We need the wall of a small oval bentwood box, 300 a year. Heights are from the foot of the box, lengths from its middle.

- It closes round a bottom board 130.6 × 67.6 mm, with end radii of 27.3 mm. On the front, from the middle round to the left end, the board's edge follows the lapped wall: it runs out to 1.1 mm outside that oval at 30 left, steps to 1.65 mm by 32 left, and from about 45 left bends back to the oval at the left end, with a radius of 29.7 mm.
- Eight 2 mm pegs hold the board, all at height 3: one at each end, and on each long side at 25 left, 5 right and 35 right, seen from outside.
- An upright post, 8 mm wide, stands against the outside of each end, held by a 1.4 mm tack at height 24. Its head reaches in over the wall, with its underside at 58.5, and must not slip sideways.
- Inside the wall, behind each post, the same tack holds an upright maple cleat, 12 mm wide and 1.8 mm thick, from height 7 to 57. When the post is pushed outward, a tongue on its head, which hangs inside the wall down to 54, stops against the cleat, and the cleat's upright grain spreads the load over the wall.
- A flat lid rests at height 64. It must tilt 10° about a line 59.4 from the middle, at either end.

The board carries 10 N. Each post pulls up with 5.5 N and may be pushed outward with 35 N at its tip, at height 100. Indoor humidity runs from 35 to 60 %.

The wall must bend round tight ends and stay steady in height, so it is one quartersawn maple strip with the grain running round the box. At 1.6 mm thick and a 29 mm end radius, it bends with 0.8 / 28.2 = 2.8 % strain when hot and wet. It is dried on a core, then trimmed in a nest that backs the cuts.

The ends lap by 52 mm on the front, with holes for five 1.4 mm copper tacks. The inner end tapers over 30 mm to 0.5 mm to keep the inside nearly smooth; the outer end has a short bevel.

Each post gets a rim notch 8.4 mm wide, which holds it sideways. The notch floor is at 58 mm, leaving 0.5 mm for the wall to swell. From 59.4 mm outward the rim falls at 11°, so the lid can tilt its 10°. Peg holes are 2.05 mm, to leave room for glue.

The model, in FreeCAD:

```python
"""Wall."""

import FreeCAD as App
import Part
from FreeCAD import Vector
from math import asin, cos, degrees, radians, sin

BODY_L, BODY_W, WALL_H, END_R = 134, 71, 64, 29
WALL_T = 1.6
LAP_GAP = 0.05  # between the two layers
OUTER_END, BEVEL_L, BEVEL_TIP = 22, 2, 0.8
INNER_END, TAPER_L, TAPER_TIP = -30, 30, 0.5
RIM_FALL = 11
RIM_NOTCH_Z = 58  # each post is let into the rim down to here, which holds it sideways
TACK_D = 1.4
SEAM_ALONG, SEAM_Z, SEAM_PITCH, SEAM_TACKS = 5, 17, 12, 4
END_TACK_ALONG, END_TACK_Z = -21, 47
POST_TACK_Z = 24  # the post bends above this tack
PEG_PITCH = 30
PEG_HOLE = 2.05
PEG_L = 12
BOTTOM_T = 6
SLOT_ROOT = 59.4
SLOT_PLAY = 0.4
POST_T = 8
FOOT_W = 3.5
LEG_W = 4.5
SWELL_GAP = 0.5  # between the underside of the post's head and the floor of the rim's notch
END_X = BODY_L / 2
SIDE_R = ((END_X - END_R) ** 2 + (BODY_W / 2) ** 2 - END_R**2) / (BODY_W - 2 * END_R)
SIDE_Y = SIDE_R - BODY_W / 2
SIDE_ANGLE = degrees(asin((END_X - END_R) / (SIDE_R - END_R)))
LAYER = WALL_T + LAP_GAP
LAP_R = SIDE_R + LAYER
RISE_R = (LAP_R**2 - END_X**2 - SIDE_Y**2) / (2 * (LAP_R - END_X))  # lifts the band onto its own inner end
LAP_ANGLE = degrees(asin((END_X - RISE_R) / (LAP_R - RISE_R)))
FOOT_Z = BOTTOM_T / 2
POST_BACK = END_X + LEG_W
SLOT_W = POST_T + SLOT_PLAY
FORK_Z = RIM_NOTCH_Z + SWELL_GAP
HALF_TURN = App.Placement(Vector(0, 0, 0), App.Rotation(Vector(0, 0, 1), 180))


def front(along, out=0, z=0):
    """A plane on the front of the oval, or so far outside it; its normal points outward."""
    normal = Vector(sin(along / SIDE_R), -cos(along / SIDE_R), 0)
    up = Vector(0, 0, 1)
    turn = App.Rotation(up, normal.cross(up), normal, "ZXY")
    return App.Placement(Vector(0, SIDE_Y, z) + normal * (SIDE_R + out), turn)


def leg_width(z):
    return FOOT_W + (LEG_W - FOOT_W) * z / FORK_Z


def on_post(z):
    turn = App.Rotation(Vector(0, 0, 1), Vector(0, -1, 0), Vector(1, 0, 0), "ZXY")
    place = App.Placement(Vector(END_X + leg_width(z), 0, z), turn)
    return [place, HALF_TURN * place]


SEAM_PLACES = [front(SEAM_ALONG, LAYER, SEAM_Z + k * SEAM_PITCH) for k in range(SEAM_TACKS)]
END_TACK_PLACE = front(END_TACK_ALONG, LAYER, END_TACK_Z)
PEG_ALONG = [SEAM_ALONG + k * PEG_PITCH for k in (-1, 0, 1)]
FRONT_PEGS = [front(along, LAYER if along < OUTER_END else 0, FOOT_Z) for along in PEG_ALONG]
BACK_PEGS = [HALF_TURN * front(along, 0, FOOT_Z) for along in PEG_ALONG]
PEG_PLACES = on_post(FOOT_Z) + FRONT_PEGS + BACK_PEGS  # the first two pass through the posts' feet


def band_bends(start=INNER_END, end=OUTER_END):
    """Outside radius and angle of each bend, anticlockwise from the inner end."""
    return [
        (SIDE_R, SIDE_ANGLE - degrees(start / SIDE_R)),
        (END_R, 180 - 2 * SIDE_ANGLE),
        (SIDE_R, 2 * SIDE_ANGLE),
        (END_R, 90 - SIDE_ANGLE),
        (RISE_R, 90 - LAP_ANGLE),
        (LAP_R, LAP_ANGLE + degrees(end / SIDE_R)),
    ]


def band_points(inset, start=INNER_END, end=OUTER_END):
    """The ends and middles, in turn, of the arcs that run so far inside the band's outer face."""
    point, way = front(start, -inset).Base, start / SIDE_R
    points = [point]
    for radius, angle in band_bends(start, end):
        half = radians(angle) / 2
        for _ in range(2):
            chord = 2 * (radius - inset) * sin(half / 2)
            point = point + Vector(cos(way + half / 2), sin(way + half / 2), 0) * chord
            way += half
            points.append(point)
    return points


def draw_arcs(points):
    return [
        Part.Arc(start, middle, end).toShape()
        for start, middle, end in zip(points[::2], points[1::2], points[2::2])
    ]


def holes(diameter, depth, places):
    """Drills that run inward from each place."""
    drill = Part.makeCylinder(diameter / 2, depth, Vector(0, 0, -depth))
    return [drill.transformed(place.toMatrix()) for place in places]


outside = band_points(0, end=OUTER_END - BEVEL_L)
inside = band_points(WALL_T, start=INNER_END + TAPER_L)[::-1]
bevel_tip = front(OUTER_END, LAP_GAP + BEVEL_TIP).Base
taper_tip = front(INNER_END, -TAPER_TIP).Base

# the taper's arc leaves the inner face along -X, tangent to it
taper_chord = taper_tip - inside[-1]
taper_way = taper_chord * (1 / taper_chord.Length) + Vector(-1, 0, 0)
taper_middle = inside[-1] + taper_way * (taper_chord.Length / taper_way.dot(taper_way))

band = draw_arcs(outside)
band.append(Part.LineSegment(outside[-1], bevel_tip).toShape())
band.append(Part.LineSegment(bevel_tip, inside[0]).toShape())
band += draw_arcs(inside + [taper_middle, taper_tip])
band.append(Part.LineSegment(taper_tip, outside[0]).toShape())
wall = Part.Face(Part.Wire(band)).extrude(Vector(0, 0, WALL_H))

# the rim's fall toward each end
rim_fall = Part.makeBox(END_R, 2 * BODY_W, END_R, Vector(SLOT_ROOT, -BODY_W, WALL_H))
rim_fall.rotate(Vector(SLOT_ROOT, 0, WALL_H), Vector(0, 1, 0), RIM_FALL)
wall = wall.cut(rim_fall)
rim_fall.rotate(Vector(0, 0, 0), Vector(0, 0, 1), 180)
wall = wall.cut(rim_fall)

# the notches for the posts
notches = Part.makeBox(
    2 * POST_BACK, SLOT_W, WALL_H - RIM_NOTCH_Z, Vector(-POST_BACK, -SLOT_W / 2, RIM_NOTCH_Z)
)
wall = wall.cut(notches)

wall = wall.cut(holes(TACK_D, LEG_W + 2 * WALL_T, [*SEAM_PLACES, END_TACK_PLACE, *on_post(POST_TACK_Z)]))
wall = wall.cut(holes(PEG_HOLE, PEG_L, PEG_PLACES))

result = wall.removeSplitter()
Part.show(result)
```
